Four of these small bushes in each gripper, 160 a year, seal the ends of thin air tubes. Each is fixed on a brass tube 5 mm across and fitted into a seat 8.5 mm across: one in the end of a hollow rod, where the seat is 4 mm deep, the other in an aluminium end plate. In the plate's seat, a side drilling opens 2.9 mm from the bush's outer end, and the seal must stay clear of it. Air at up to 7 bar stands on either side in turn. Each seat has a 45° lead-in, 9.1 mm across at the mouth in the rod and 9.5 mm in the plate. The joint is still once made. The rod's bush is pushed in; the plate's turns as it enters, because the rod is screwed into the plate. Neither may cut its seal.

The bush fills the step between a 5 mm tube and an 8.5 mm seat and carries an O-ring. Free-cutting brass suits it: each one is turned and parted off the bar in one go, and glues well to the brass tube.

The outside is 8.44 mm, a close sliding fit. The bore is 5.1 mm, which leaves 0.05 mm round the tube for the glue. The length of 4 mm fills the rod's seat.

The groove is 1.3 mm wide with a 6.95 mm root. A 1 mm cord in the 0.775 mm gap is squeezed by about 22%, and 0.9 mm of brass remains below it. The groove starts 1.1 mm from the outer end and stops at 2.4 mm, so the ring sits 0.5 mm short of the side drilling. A 0.3 mm chamfer on the leading end guides the bush into its seat. The ring stands 8.95 mm across in its groove, less than the mouth of either lead-in, so it is squeezed in gradually and not cut. The plate's ring is greased first, as it turns on its way in.

The part in build123d (millimetres):

```python
"""Feed bush."""

from build123d import *

FEED_SEAT_D = 8.5
FEED_LEAD = 0.3
FEED_D = 5
FEED_BUSH_L, FEED_PLAY, GLUE_GAP = 4, 0.06, 0.1
FEED_GROOVE = 6.95, 1.1, 1.3  # root, distance from the end, width
UP = (Align.CENTER, Align.CENTER, Align.MIN)


def grooved(root, outer, start, width):
    """A groove round the z axis."""
    with Locations((0, 0, start)):
        add(Solid.make_cylinder(outer / 2 + 1, width) - Solid.make_cylinder(root / 2, width), mode=Mode.SUBTRACT)


with BuildPart() as bush:
    Cylinder((FEED_SEAT_D - FEED_PLAY) / 2, FEED_BUSH_L, align=UP)
    chamfer(bush.edges().sort_by(Axis.Z)[-1], FEED_LEAD)
    grooved(FEED_GROOVE[0], FEED_SEAT_D, *FEED_GROOVE[1:])
    Cylinder((FEED_D + GLUE_GAP) / 2, FEED_BUSH_L, align=UP, mode=Mode.SUBTRACT)

result = bush.part
```
